- Front of a robot's charging dock. Behind it sit the homing lamps and two charging contacts.
- Datum: floor z 0, dock's centreline y 0, x rearward from the docked robot's centre, mm.
- Foot below (top z 13) and shell above (roof underside z 100.8) meet the face on one outline, though the foot itself reaches further forward beside the robot: front x 179.5, sides y ±71, front corners R31, leaning in 0.8° with height. Each has an outer lip 1.2 thick: 1.5 up from the foot, 1.0 down from the roof. The shell's side walls start at x 212.2 at z 13; their front edges lean forward 0.8°, to x 211.0 under the roof.
- Contacts: two springs 8 wide, each with a 2.2 mm screw at y ±20, z 29.8, base plane x 190.4. Their tips push forward at z 69.8 with 0.85 N each.
- Lamp holder: plane x 191, 2.2 mm screws at y ±34, z 88. Its infrared beams leave at z 69.
- Bumped daily by the robot.

The beams must pass through the face while the electronics stay hidden, so it is a black polycarbonate that lets infrared through. PC also stands the daily bumps.

It is a 2 mm skin that wraps round the front and both sides. It sits 0.1 mm inside the two lips, which trap it top and bottom, so no screw shows and none is needed. Its ends stop 0.1 mm short of the shell's walls.

Contacts and lamp holder are screwed to bosses on the inside, so contacts, lamps and windows are aligned by one piece. The bosses are a little over 7 mm tall; their pilots end at the skin's inner face and leave it whole.

Each contact passes through a window 9.5 mm wide and 10 mm high, with 0.75 mm to spare on either side of the spring.

The model, in CadQuery:

```python
"""Dock face."""

import math
import cadquery as cq


def tan(degrees):
    return math.tan(math.radians(degrees))


SIDES = (-1, 1)  # left, right
WALL = 2.2
DRAFT = 0.8
SMALL_SCREW = {"d": 2.2, "pilot": 1.8, "boss": 4.8, "grip": 5.6, "clear": 2.5}  # screws for plastics
PAD_Y = 20
PAD_Z = 69.8
PAD_X = 174.3
PAD_HEAD = (9, 1.2)
CONTACT_PRESS = 0.2
DOCK_X, DOCK_Y, DOCK_H, DOCK_FOOT_Z, DOCK_CORNERS = (179.5, 238), 71, 103, (1.5, 13), (31, 20)
DOCK_FACE_END = 211
DOCK_LIP = 1.2
DOCK_CONTACT = {"t": 0.4, "w": 8, "r": 1.5, "root": 4, "legs": [(8, 2), (30.6, 88), (10.6, -90), (4, 0)], "free": 5}
DOCK_CONTACT_REACH, DOCK_CONTACT_H = 40, 15.5
MASK_X = 191
MASK_SCREW_Z = 88
DOCK_BOARD_SCREW = 34


def add_bosses(body, root, top, at, screw):
    """Screw bosses along +x with their pilot holes, at places in (y, z)."""
    high, r, pilot = top - root, screw["boss"] / 2, screw["pilot"] / 2
    depth = max(high, screw["grip"])
    boss = [(root - 0.5, 0), (root - 0.5, r + high * tan(1)), (top, r), (top, 0)]
    core = [
        (top, 0),
        (top, pilot + 0.3),
        (top - 0.3, pilot),
        (top - depth, pilot - depth * tan(DRAFT)),
        (top - depth, 0),
    ]
    for profile, combine in ((boss, body.union), (core, None)):
        for y, z in at:
            turned = (
                cq.Workplane("XY", origin=(0, y, z))
                .polyline(profile)
                .close()
                .revolve(360, (0, 0, 0), (1, 0, 0))
            )
            body = body.union(turned) if combine else body.cut(turned)
    return body


def dock_outline(inset):
    (front, back), (big, small), y = DOCK_X, DOCK_CORNERS, DOCK_Y - inset
    return (
        cq.Sketch()
        .rect(back - front - 2 * inset, 2 * y)
        .vertices("<X")
        .fillet(big - inset)
        .reset()
        .vertices(">X")
        .fillet(small - inset)
        .reset()
    )


def dock_tower(inset, top=DOCK_H):
    return (
        cq.Workplane("XY", origin=(sum(DOCK_X) / 2, 0, DOCK_FOOT_Z[1]))
        .placeSketch(dock_outline(inset))
        .extrude(top - DOCK_FOOT_Z[1], taper=DRAFT)
    )


def dock_lean(z):
    return (z - DOCK_FOOT_Z[1]) * tan(DRAFT)


DOCK_CONTACT_ROOTS = [(side * PAD_Y, PAD_Z - DOCK_CONTACT_REACH) for side in SIDES]
DOCK_CONTACT_X = PAD_X + PAD_HEAD[1] - CONTACT_PRESS + DOCK_CONTACT_H
MASK_SCREWS = [(side * DOCK_BOARD_SCREW, MASK_SCREW_Z) for side in SIDES]


def dock_face_limits():
    """The face's top, bottom and ends, as its mould draws them."""
    low, high = DOCK_FOOT_Z[1], DOCK_H - WALL - 0.1
    edge = [
        (170, low + 0.45),
        (DOCK_FACE_END + 1.1, low),
        (DOCK_FACE_END + 1.1 - dock_lean(high), high),
        (170, high - 0.45),
    ]
    return cq.Workplane("XZ").polyline(edge).close().extrude(100, both=True)


def make_dock_face():
    inner_x = DOCK_X[0] + DOCK_LIP + 2.1
    face = dock_tower(DOCK_LIP + 0.1).cut(dock_tower(DOCK_LIP + 2.1))
    face = face.intersect(dock_face_limits())
    # Bosses for the beam mask and the contacts, and the contacts' windows
    face = add_bosses(face, inner_x + dock_lean(MASK_SCREW_Z), MASK_X, MASK_SCREWS, SMALL_SCREW)
    face = add_bosses(
        face,
        inner_x + dock_lean(DOCK_CONTACT_ROOTS[0][1]),
        DOCK_CONTACT_X - DOCK_CONTACT["t"],
        DOCK_CONTACT_ROOTS,
        SMALL_SCREW,
    )
    windows = (
        cq.Workplane("YZ", origin=(170, 0, 0))
        .pushPoints([(side * PAD_Y, PAD_Z - 1) for side in SIDES])
        .rect(DOCK_CONTACT["w"] + 1.5, 10)
        .extrude(16)
        .edges("|X")
        .fillet(1)
    )
    return face.cut(windows)


result = make_dock_face()
```
